Background: a tow tractor's drawbar swings on an upright pin held between two level jaws, one above the bar and one below. The same jaw should serve in both places.

Requirements, in mm from the pin's axis:
- pin 19.92 in diameter, which drops into its 20 hole by hand;
- a weldable steel plate stands 120 ahead and carries both jaws;
- two stop bars, 12 in diameter, pass through both jaws at 50.2 to each side and 13.5 ahead, and halt the drawbar at ±75°;
- a boss 40 across is welded round the pin on the jaw's inner face;
- the train pulls with 353 N. The same force sideways at the bar's end, 400 out, with the bar against a stop 45 from the axis, must do no harm;
- 300 jaws a year, used indoors.

The straight pull is small: 176 N per jaw, or about 1 MPa on the pin's hole. The stop is the harder case. Its lever gives 353 × 400 / 45 = 3,140 N, shared by two jaws. On a 12 mm bar in 8 mm plate, that presses with about 16 MPa.

I laser-cut the jaw from 8 mm S355. It is 100 mm wide at the weld and broadens toward the stops, where at least 10 mm of metal remains outside each hole. Beyond the pin it tapers to a blunt end 32 mm from the axis. A 50 mm square window with rounded corners takes out metal between the pin and the root.

The stop holes are 12.3 mm, so the bars slide through before welding. The pin's hole is drilled through both jaws in line after welding, because two separately cut holes would not stay true. The outline is symmetrical, so one jaw serves above and below.

The part in OpenSCAD (millimetres):

```openscad
// Clevis jaw. Its origin is on the hitch axis.

$fn = 96;

STEER_Y = -280;
WHEELBASE = 700;
OVERHANG = 250;
AXLE_Y = STEER_Y + WHEELBASE;
HITCH_Y = AXLE_Y + OVERHANG;
HITCH_SWING = 75;
HITCH_PIN = 20;
DRAWBAR_W = 40;
JAW_T = 8;
JAW_W = 130;
HITCH_STOP_D = 12;
THICK = 10;
TAIL_Y = 520;
SIDES = [1, -1];

// Rounded opening u0, u1, v0, v1.
module window(u0, u1, v0, v1, radius = 15) {
    translate([(u0 + u1) / 2, (v0 + v1) / 2])
        offset(r = radius)
            square([abs(u1 - u0) - 2 * radius, abs(v1 - v0) - 2 * radius], center = true);
}

// An outline that is symmetric about u = 0, from its right half.
function mirrored(half) =
    concat(half, [for (i = [len(half) - 1 : -1 : 0]) [-half[i][0], half[i][1]]]);

HITCH_PLATE_Y = TAIL_Y + THICK;
CLEVIS_Y = HITCH_PLATE_Y + THICK;

root = CLEVIS_Y + THICK - HITCH_Y;

// Rounded at the hitch end, with sharp corners at the root.
module outline() {
    hull() {
        offset(r = 15) offset(delta = -15)
            polygon(mirrored([[JAW_W / 2 - 15, root], [JAW_W / 2 + 3, -5], [22, 32]]));
        polygon([[-(JAW_W / 2 - 15), root], [JAW_W / 2 - 15, root], [0, 0]]);
    }
}

module hitch_stops(d) {
    for (side = SIDES)
        rotate(side * HITCH_SWING)
            translate([-side * (DRAWBAR_W + HITCH_STOP_D) / 2, 45])
                circle(d = d);
}

linear_extrude(height = JAW_T)
    difference() {
        outline();
        circle(d = HITCH_PIN);
        hitch_stops(HITCH_STOP_D + 0.3);
        window(-25, 25, root + 25, -45, radius = 12);
    }
```
